The hub half of a small robot's track wheel turns on a fixed M4 screw and takes 30 N at the wheel's middle plane, plus side forces in skid turns. From that plane, outboard positive, in mm, two 684 bearings (4 × 9 × 4) lie from −16 to −12 and from 0 to 4, with a 6 diameter spacer between their inner rings, and an axle nut clamps those rings together hard. A second disc will be fixed on from outboard, and its collar, at 4, will keep the outer bearing in; a soft tyre on the inboard rim must run at a radius of 23.5 without walking off, and the track's guide horns pass within ±7.5. Yearly need is 8,000.

The load lies near the outer bearing, which takes 14/16 of it, or 26 N, so that bearing also locates the wheel. It is pressed to a shoulder at 0. The inner bearing's shoulder is at −11.7, 0.3 mm clear of it. The nut's clamping then runs through the inner rings and the spacer, and can't load the balls.

The disc is moulded in ABS. A moulded bore won't hold a bearing fit by itself, so each seat is 9.1 mm with six crush ribs that stand in to 8.85. The hub tube runs on outboard to 4, and its outside is the spigot for the second disc.

For the tyre, the rim has a 39 mm seat between a 40.8 mm lip and a 45.4 mm guide flange. The flange starts at −8, half a millimetre from the horns, which therefore rub on ABS. Two side splits in the mould form this channel, and core pins form the bearing seats.

The part in CadQuery (millimetres):

```python
"""Inner disc. Its hub grips both bearings by crush ribs. The outer one is pressed home on its shoulder and locates the wheel.

The inner one is pressed by both rings until the punch stops on the hub's end. It stays clear of its shoulder, so the axle nut can't load the balls."""

from math import radians, tan
import cadquery as cq

DRAFT, SEAT_DRAFT, LEAD_IN = 1, 0.6, 0.3
PLATE_T = 2
SIDE_IN = 74.5  # inner face of the side plate that carries the axle screw, from the robot's middle
SIDE_OUT = SIDE_IN + PLATE_T
TRACK_IN = 82
WHEEL_PLANE = 25.5
WHEEL_Y = TRACK_IN + WHEEL_PLANE
GROOVE_HALF = 8
TYRE_SEAT_R = 19.5
GUIDE_R, GUIDE_T, GUIDE_EDGE_R, CHANNEL_DRAFT = 22.7, 1.5, 0.6, 2  # the flange behind each tyre, on which the horns run
LIP_R, LIP_FACE_W, LIP_T, RIM_FACE = 20.4, 1, 1.2, 15.3
WALL, BLEND_R = 1.8, 0.8
DISH_R, DISH_LOW, DISH_HIGH = 18.8, 10.9, 14.3
HUB_FLANGE_R = 7.75
HUB_TUBE_R = 6.5
SLEEVE_END = -2
BEARING_OD = 9
BEARING_W = 4
SEAT_D, SHOULDER_R, HUB_FLOAT = 9.1, 3.8, 0.3
RIBS, RIB_R, RIB_CRUSH, RIB_LEAD_IN = 6, 0.5, 0.15, 1
WIDE_WASHER = (4.3, 12, 1)
THIN_NUT_H = 2
SPACER_L = 12
AXLE_NUT_Y = SIDE_OUT + WIDE_WASHER[2]
SPACER_YS = [AXLE_NUT_Y + THIN_NUT_H + k * (SPACER_L + BEARING_W) for k in range(2)]
BEARING_YS = [y + SPACER_L for y in SPACER_YS]
AXLE_HEAD_Y = BEARING_YS[1] + BEARING_W
HUB_TUBE_IN, HUB_TUBE_OUT = BEARING_YS[0] - WHEEL_Y, AXLE_HEAD_Y - WHEEL_Y


def draft(depth, angle=DRAFT):
    """How far a moulded wall leans over this depth."""
    return depth * tan(radians(angle))


def half_section(*points):
    """A profile of (radius, z) points, to be revolved about z; a third number rounds that corner."""
    outline = [point[:2] for point in points]
    section = cq.Sketch().polygon(outline + outline[:1])
    for r, z, corner_r in (point for point in points if len(point) == 3):
        section = section.reset().vertices(cq.selectors.NearestToPointSelector((r, z, 0))).fillet(corner_r)
    return section.reset()


def crush_rib(length):
    """A rib without draft for the wall of a moulded seat; it stands on the seat's floor and runs out in a lead-in."""
    return (
        cq.Workplane("XZ")
        .polyline([(0, 0), (RIB_R, 0), (RIB_R, length - RIB_LEAD_IN), (RIB_R / 3, length - LEAD_IN), (0, length - LEAD_IN)])
        .close()
        .revolve(360, (0, 0, 0), (0, 1, 0))
    )


LIP_BACK, GUIDE_FACE = RIM_FACE - LIP_T, GROOVE_HALF + GUIDE_T


def rim_points(way):
    """A disc's rim, from the dish's face over the lip, the tyre's channel and the guide flange to the dish's back."""
    inside, lean = TYRE_SEAT_R - WALL, draft(LIP_BACK - GROOVE_HALF)
    lip_lean, guide_lean = (draft(r - TYRE_SEAT_R, CHANNEL_DRAFT) for r in (LIP_R, GUIDE_R))
    points = [(DISH_R, DISH_HIGH, BLEND_R), (LIP_R - LIP_FACE_W, RIM_FACE), (LIP_R, RIM_FACE, LEAD_IN), (LIP_R, LIP_BACK + lip_lean), (TYRE_SEAT_R, LIP_BACK),
              (TYRE_SEAT_R, GUIDE_FACE), (GUIDE_R, GUIDE_FACE - guide_lean), (GUIDE_R, GROOVE_HALF, GUIDE_EDGE_R),
              (inside + lean, GROOVE_HALF), (inside, DISH_HIGH - WALL - LEAD_IN, BLEND_R)]
    return [(r, way * z, *corner) for r, z, *corner in points]


seat_r = SEAT_D / 2
mouth_r = seat_r + draft(BEARING_W)
root_r = HUB_TUBE_R + draft(SLEEVE_END + DISH_LOW)
end_r = HUB_TUBE_R - draft(HUB_TUBE_OUT - SLEEVE_END, SEAT_DRAFT)
inner_shoulder, outer_shoulder = HUB_TUBE_IN + BEARING_W + HUB_FLOAT, HUB_TUBE_OUT - BEARING_W
rib = crush_rib(BEARING_W).val()
section = half_section(
    (mouth_r + LEAD_IN, HUB_TUBE_IN), (HUB_TUBE_R, HUB_TUBE_IN), (root_r, -DISH_LOW, BLEND_R), (HUB_FLANGE_R, -DISH_LOW), *rim_points(-1),
    (HUB_TUBE_R + WALL, WALL - DISH_LOW), (root_r, WALL - DISH_LOW, BLEND_R), (HUB_TUBE_R, SLEEVE_END),
    (end_r, HUB_TUBE_OUT - LEAD_IN), (end_r - LEAD_IN, HUB_TUBE_OUT),
    (mouth_r + LEAD_IN, HUB_TUBE_OUT), (mouth_r, HUB_TUBE_OUT - LEAD_IN), (seat_r, outer_shoulder),
    (SHOULDER_R + draft(SPACER_L), outer_shoulder), (SHOULDER_R, inner_shoulder),
    (seat_r, inner_shoulder), (mouth_r, HUB_TUBE_IN + LEAD_IN))
disc = cq.Workplane("XZ").placeSketch(section).revolve(360, (0, 0, 0), (0, 1, 0))
for shoulder, way in ((outer_shoulder, 1), (inner_shoulder, -1)):
    ribs = (
        cq.Workplane(cq.Plane((0, 0, shoulder), (1, 0, 0), (0, 0, way)))
        .polarArray((BEARING_OD - RIB_CRUSH) / 2 + RIB_R, 0, 360, RIBS)
        .eachpoint(lambda loc: rib.moved(loc), True)
    )
    disc = disc.union(ribs)

result = disc
```
